100,000 a year: a seal for the air joint between a lift-out dust bin and the fan housing of a robot vacuum cleaner.

The housing's front face stands upright, leaning 1 degree away from the bin toward its top. It is flat for 82 mm of width and from z 25.6 to 61 (z from the floor). Its air opening is 70 wide and 24 high, centred at z 43. The bin's rear wall has the same opening. With the bin home against the front of its well, the faces are 2.8 mm apart at that height; the well leaves it 1 mm of play toward the housing.

The bin drops in from above by its own weight of about 1 N plus a light push, sliding past the seal each time. Its wall tapers, so its foot passes with 0.8 mm more room than its top. The seal stays in the robot. Suction is up to 1.2 kPa; dust and hair are about. It should push the bin forward gently, with 3 N at most.

The bin has 1 mm of play and the push must stay under 3 N, which calls for a soft, thick seal. Self-adhesive EPDM foam 4 mm thick is squeezed to about 2.8, nearly a third of its height, and touches the bin anywhere in that play. It must be a very soft grade, ordered at 2 kPa for this squeeze and 3 at most: common EPDM sponge takes 15 kPa or more, and would push with 15 N.

The frame is 5 mm wide round the 70 x 24 opening, 80 x 34 outside, and stays on the flat of the housing's face. Its area is about 1,000 mm². At some 2 kPa that gives 2 N, enough to hold the bin against the front of its well while the inlet is free. With the inlet blocked, 1.2 kPa over 75 x 29 mm, to the middle of the strip, draws the bin back with 2.6 N; the foam then gives until it pushes as hard, and the joint stays shut. The foam's pressure also stays above the 1.2 kPa of suction.

The width matters for another reason: the bin rubs downward across the foam each time, and a 5 mm strip resists rolling over better than a narrow one. The adhesive side goes on the housing. One flat thickness with rounded corners is cut on a steel-rule die.

The model, in FreeCAD:

```python
"""Fan seal, drawn flat: x runs across, y is the height from the floor, z runs from the housing's face toward the bin."""

import FreeCAD as App
import Part
from FreeCAD import Vector

PORT_HALF, PORT_Z0, PORT_Z1 = 35.0, 31.0, 55.0
FAN_SEAL_W = 5.0
SEAL_T = 4.0


def panel(x0, x1, y0, y1, r, thickness):
    box = Part.makeBox(x1 - x0, y1 - y0, thickness, Vector(x0, y0, 0))
    corners = [e for e in box.Edges if abs(e.Vertexes[0].Z - e.Vertexes[-1].Z) > thickness / 2]
    return box.makeFillet(r, corners)


def port_outline(grow=0):
    return panel(-PORT_HALF - grow, PORT_HALF + grow, PORT_Z0 - grow, PORT_Z1 + grow, 2 + grow, SEAL_T)


def make_fan_seal():
    return port_outline(FAN_SEAL_W).cut(port_outline())


result = make_fan_seal()
Part.show(result)
```
